- Stops the strings one semitone up on a three-string lute; steel strings are pressed on it and bent across it.
- Sits in a slot 0.6 mm wide and 2 mm deep, right across a flat wooden fingerboard that is 37.4 mm wide there.
- The board's edges are upright up to 1.6 mm below its top, then lean in by 30° from upright. Nothing may stand out from that slope.
- Open strings pass about 1.7 mm above the board here and must not touch.
- Sweat and humid air.
- 200 a year, with no budget for special tooling.

Steel strings would soon groove a soft metal, so this is nickel silver, sawn from the stock wire that the guitar trade sells.

The crown is 2.6 mm wide and 1.2 mm high, which leaves about 0.5 mm under the open strings. The tang is 0.5 mm thick and 1.6 mm deep, so it doesn't touch the slot's floor before the crown seats. Barbs 0.8 mm across bite 0.1 mm into each wall of the slot and hold the fret down while thin glue sets.

The piece is 37.4 mm long at the foot of the tang, the board's full width. Both ends lean in by 30 degrees over the whole height, so they continue the slope of the board's edge. As drawn, the crown still has a sharp edge round each end, about square at its sides, which would catch the hand. Round these edges with a fine file once the fret is glued in.

The part in OpenSCAD (millimetres):

```openscad
// Fret 1. Its length is that of the tang's foot; the ends lean in.

$fn = 96;

SCALE = 570;
FRET_W = 2.6;  // stock jumbo fret wire; its ends lie flush in the bevel of the board's edge
FRET_H = 1.2;
FRET_BEVEL = 30;
TANG_W = 0.5;
TANG_H = 1.6;
BARB_W = 0.8;  // across the barbs, which bite 0.1 into each wall; each row is drawn as one ridge
BARB_ZS = [-0.6, -1.3];
NUT_W = 37;
BOARD_L = 433;
BOARD_END_W = 43;
eps = 0.01;

// A negative pitch runs from right to left.
function pair(pitch, y = 0) = [[-pitch / 2, y], [pitch / 2, y]];

function board_width(y) = NUT_W - (BOARD_END_W - NUT_W) * y / BOARD_L;

function fret_y(n) = SCALE * (pow(2, -n / 12) - 1);

function fret_length(n) = round(10 * board_width(fret_y(n))) / 10;

module crown_profile() {
    r = (pow(FRET_W / 2, 2) + pow(FRET_H, 2)) / (2 * FRET_H);
    intersection() {
        translate([0, FRET_H - r]) circle(r = r);
        translate([-FRET_W, 0]) square([2 * FRET_W, 2 * FRET_H]);
    }
}

module fret_wire(length) {
    rotate([90, 0, 90])
        linear_extrude(height = 2 * length, center = true) {
            crown_profile();
            translate([-TANG_W / 2, -TANG_H]) square([TANG_W, TANG_H + eps]);
            polygon(concat(pair(TANG_W, BARB_ZS[1]), pair(-BARB_W, BARB_ZS[0])));
        }
}

module ends(length) {
    ends_h = 2 * (TANG_H + FRET_H);
    ends_top = length - 2 * ends_h * tan(FRET_BEVEL);
    rotate([90, 0, 0])
        linear_extrude(height = 2 * FRET_W, center = true)
            polygon(concat(pair(length, -TANG_H), pair(-ends_top, ends_h - TANG_H)));
}

length = fret_length(1);

intersection() {
    fret_wire(length);
    ends(length);
}
```
